- Holds four copper bus rings over the coil ends of a 200 V stator, apart from each other, and guides the coil tails to them.
- Datum: stator axis; z = 0 on the end insulator's rim, a twelve-sided wall 73 to 75.3 from the axis.
- That rim has three pegs, 1.6 × 3, at radius 74.15 and 15°, 135° and 255°.
- Bus rings: strip 1 thick and 3 high, on edge, open. Mean radii and spans: 57.8 (7° to 345°), 61 (52° to 353°), 64.2 (45° to 323°), 67.4 (105° to 383°). They must not creep round.
- The joints on the bus rings start 4.5 above the strip's foot and are fused hot.
- 24 tails of 0.95 wire rise at radius 71.8, 4° either side of each tooth; teeth at 15°, then every 30°. Until the ring is on, they lie outward through slits in the rim.
- Free room: radii 54 to 78.8.
- About 115 °C, varnished. One per motor, 12,000 a year.

Grooves, stops and notches in one insulating piece call for a moulding. PBT-GF30 V0 suits the heat and resists flame beside the fused joints.

The ring spans radii 55.5 to 77 on a floor 1.6 thick. Four grooves, 1.1 wide, take the strips on edge. Without ribs, the strips would be 2.2 apart through air. The ribs between them rise 4, which is 1 above the copper, so the path over a rib is about 4 mm, and about 3 mm beside a joint. The ribs also end below the joints, which leaves these open to the electrodes.

Each groove has a block 0.3 beyond both ends of its strip, so an open hoop can't creep round and touch a wrong tail.

The 24 notches are open to the rim and 2.4 wide, so the ring goes on while the tails still lie outward under it, and they are then bent up into the notches. They stop at radius 71, clear of the 0.9 fillet that stiffens the outer rib's foot. Three 1.8 holes go over the pegs.

The part in CadQuery (millimetres):

```python
"""Terminal ring."""

import math
import cadquery as cq

TEETH, FIRST_TOOTH = 12, 15
YOKE_AT = 73
WALL_T = 2.3
PEGS = 3
PEG_D = 1.6
PEG_PLAY = 0.1
PEG_AT = YOKE_AT + WALL_T / 2
RING_RADII, RING_RIM, RING_FLOOR, RING_RIB_H, RING_ROOT_R, RING_STOP = (55.5, 77), 69.8, 1.6, 4, 0.9, 1.5
BUS_T = 1
BUS_H = 3
BUS_END = 4
BUS_RADII = {"N": 57.8, "U": 61, "V": 64.2, "W": 67.4}
LEAD_ANGLES = {"U": 56, "V": 64, "W": 120}
TAIL_TURN = 4
TAIL_NOTCH_W = 2.4
TAIL_NOTCH_FROM = 71
HALF_PITCH = 180 / TEETH
TOOTH_ANGLES = [FIRST_TOOTH + 2 * HALF_PITCH * k for k in range(TEETH)]
PHASES = "WVU"  # of the teeth in turn: U, V, W turns the shaft anticlockwise, seen from its end


def half_section(*points):
    """A closed outline of (radius, z), to be revolved about z."""
    return cq.Workplane("XZ").polyline(points).close()


TAILS = [(ring, angle + side * TAIL_TURN) for k, angle in enumerate(TOOTH_ANGLES) for ring, side in (("N", -1), (PHASES[k % 3], 1))]


def forks(name):
    """The angle of each fork of a bus ring, in their order along it."""
    tails = [angle for ring, angle in TAILS if ring == name]
    if name == "N":
        return tails
    first = LEAD_ANGLES[name] - 2 * HALF_PITCH
    return sorted((angle - first) % 360 + first for angle in [*tails, LEAD_ANGLES[name]])


def bus_span(name):
    """The angle at which a bus ring starts, and how far it goes round."""
    first, *_, last = forks(name)
    return first - BUS_END, last - first + 2 * BUS_END


inner, top, half = RING_RADII[0], RING_FLOOR + RING_RIB_H, BUS_T / 2 + 0.05
ring = (
    half_section((inner, 0), (RING_RADII[1], 0), (RING_RADII[1], RING_FLOOR), (RING_RIM, RING_FLOOR), (RING_RIM - 0.05, top),
                 (inner + 0.05, top), (inner, RING_FLOOR))
    .revolve(360, (0, 0), (0, 1))
    .edges()
    .filter(lambda e: e.geomType() == "CIRCLE" and abs(e.radius() - RING_RIM) < 0.01)
    .fillet(RING_ROOT_R)
)

for name, radius in BUS_RADII.items():  # a groove for each ring, with a stop at both of its ends
    groove = half_section(
        (radius - half, RING_FLOOR), (radius + half, RING_FLOOR), (radius + half + 0.05, top), (radius - half - 0.05, top)
    ).revolve(360, (0, 0), (0, 1))
    (start, sweep), beyond = bus_span(name), math.degrees((RING_STOP / 2 + 0.3) / radius)
    stops = (
        cq.Workplane("XY", origin=(0, 0, RING_FLOOR))
        .polarArray(radius, start - beyond, sweep + 2 * beyond, 2)
        .rect(2 * BUS_T, RING_STOP)
        .extrude(BUS_H, taper=1)
    )
    ring = ring.cut(groove).union(stops)

for side in (-1, 1):  # open notches, into which the tails are bent up; they end clear of the rim's fillet
    notches = (
        cq.Workplane("XY")
        .polarArray(RING_RADII[1], FIRST_TOOTH + side * TAIL_TURN, 360, TEETH)
        .slot2D(2 * (RING_RADII[1] - TAIL_NOTCH_FROM), TAIL_NOTCH_W)
        .extrude(RING_FLOOR)
    )
    ring = ring.cut(notches)

peg_holes = (
    cq.Workplane("XY")
    .polarArray(PEG_AT, FIRST_TOOTH, 360, PEGS)
    .circle(PEG_D / 2 + PEG_PLAY)
    .extrude(RING_FLOOR)
)

result = ring.cut(peg_holes)
```
